A position switch 5.5 mm in diameter and 25 mm long has to be held against the flat side of a cylinder, in coolant mist, and slid along it for setting; this clip does that, and 1,200 are made a year. Measured across the face from the switch's axis, a clamp bar begins at 3.5 mm, its pads, 0.2 mm high, begin at 4.9 mm, and a track in its underside, 2.5 mm wide and 4.4 mm deep, is centred at 7 mm. The bar presses the clip to the face when tight, and the clip must stay captive in the track when the bar is slack.

Gripping a round switch and lying flat under a bar suits one bent strip: 301 spring steel, 0.3 mm thick, laser-cut and then curled. It springs back and stands the mist without a coating.

The curl wraps 255° round the switch, so it cannot slip out sideways. Its inside is 5.46 mm against the 5.5 mm sleeve, and it is rolled tighter still so that it grips.

The tongue is 16 mm wide, which keeps the switch parallel to the cylinder. It reaches 4.5 mm from the switch's axis: 1 mm under the bar, yet 0.4 mm short of the pads, so it slides past them. At 0.3 mm it is thicker than the pads are high, so the bar pinches it.

A narrow strip, 4 mm wide, runs on and bends back through 180° into a hook. It stands 4 mm high in the track, with 0.25 mm of play at each wall.

The model, in CadQuery:

```python
"""Switch clip. The tongue lies on z = 0 toward +y and slides under the clamp bar, where its hook keeps it captive; the curl grips the switch."""

import math

import cadquery as cq

BAR_Z = 12
TRACK_W = 2.5
SWITCH_Z = 5
CLIP_T, CLIP_W, CLIP_R, CLIP_WRAP = 0.3, 16, 2.73, 255
CLIP_TONGUE, HOOK_W, HOOK_R, HOOK_WRAP, HOOK_PLAY = 4.5, 4, 1.7, 180, 0.25
HOOK_Y = BAR_Z - SWITCH_Z + TRACK_W / 2 - HOOK_PLAY - CLIP_T - HOOK_R  # where the hook's bend starts


def bent_strip(y, r, wrap):
    """Profile from the tongue's end to a bend that starts at y; a positive wrap turns counterclockwise."""

    def at(radius, turn):
        a = math.radians(turn - 90)
        return (y + radius * math.cos(a), CLIP_T + r + radius * math.sin(a))

    return (
        cq.Workplane("YZ")
        .moveTo(y, 0)
        .lineTo(CLIP_TONGUE, 0)
        .lineTo(CLIP_TONGUE, CLIP_T)
        .lineTo(y, CLIP_T)
        .threePointArc(at(r, wrap / 2), at(r, wrap))
        .lineTo(*at(r + CLIP_T, wrap))
        .threePointArc(at(r + CLIP_T, wrap / 2), (y, 0))
        .close()
    )


clip = bent_strip(0, CLIP_R, -CLIP_WRAP).extrude(CLIP_W / 2, both=True)
# hook; its back and its tip run along the two walls of the track
hook = bent_strip(HOOK_Y, HOOK_R, HOOK_WRAP).extrude(HOOK_W / 2, both=True)

result = clip.union(hook)
```
